A drop-front cabinet door is balanced by two extension springs, and each needs a fixed point inside the cabinet. The point sits on a 4 mm steel cheek with a 6.6 mm hole, held by an M6 x 12 screw from the far side. The spring's hook, of 3.2 mm wire, must lie 21 mm from the cheek's face, so that the 28 mm coil passes the heads of the hinge screws. The spring pulls at right angles to the screw, with 77 N when the door is shut and 296 N when it is open, and its direction swings by some 20 degrees on the way. The hook mustn't slip off. 400 a year.

Since the pull changes direction, the hook should be free to turn, which suggests a round post with a groove. It is turned from 12 mm bright bar in S235 and blackened.

The groove is centred 21 mm above the foot. It is 4 mm wide for 3.2 mm wire and 9 mm in diameter at the bottom, so nearly half the wire lies below the surface. A 2 mm collar outside it holds the hook, and makes the post 25 mm long.

The foot has an M6 thread in a hole 13 mm deep. The screw passes the 4 mm cheek and engages 8 mm. The hole stops 6 mm short of the groove, so it doesn't weaken the neck.

With the door open, the moment at the foot is 296 × 21 = 6,200 N mm. On a 12 mm section with a 6 mm hole that is about 39 MPa.

The model, in CadQuery:

```python
"""Spring anchor."""

import cadquery as cq

STAY_X = 770
STAY_T = 4
SPRING_X = 795.5
SPRING_POST_D, SPRING_GROOVE, SPRING_LIP, SPRING_HOLE_L = 12, (9, 4), 2, 13
STAY_WASHER = (12.5, 6.2, 0.5)
CHEEK_FACE_X = STAY_X + STAY_WASHER[2] + STAY_T

reach = SPRING_X - CHEEK_FACE_X

r, neck, z0, z1 = SPRING_POST_D / 2, SPRING_GROOVE[0] / 2, reach - SPRING_GROOVE[1] / 2, reach + SPRING_GROOVE[1] / 2
top = z1 + SPRING_LIP
post = (
    cq.Workplane("XZ")
    .polyline([(0, 0), (r - 0.3, 0), (r, 0.3), (r, z0), (neck, z0), (neck, z1), (r, z1), (r, top - 0.5), (r - 0.5, top), (0, top)])
    .close()
    .revolve(360, (0, 0, 0), (0, 1, 0))
    .cut(cq.Workplane("XY").circle(6 / 2).extrude(SPRING_HOLE_L))
)

result = post
```
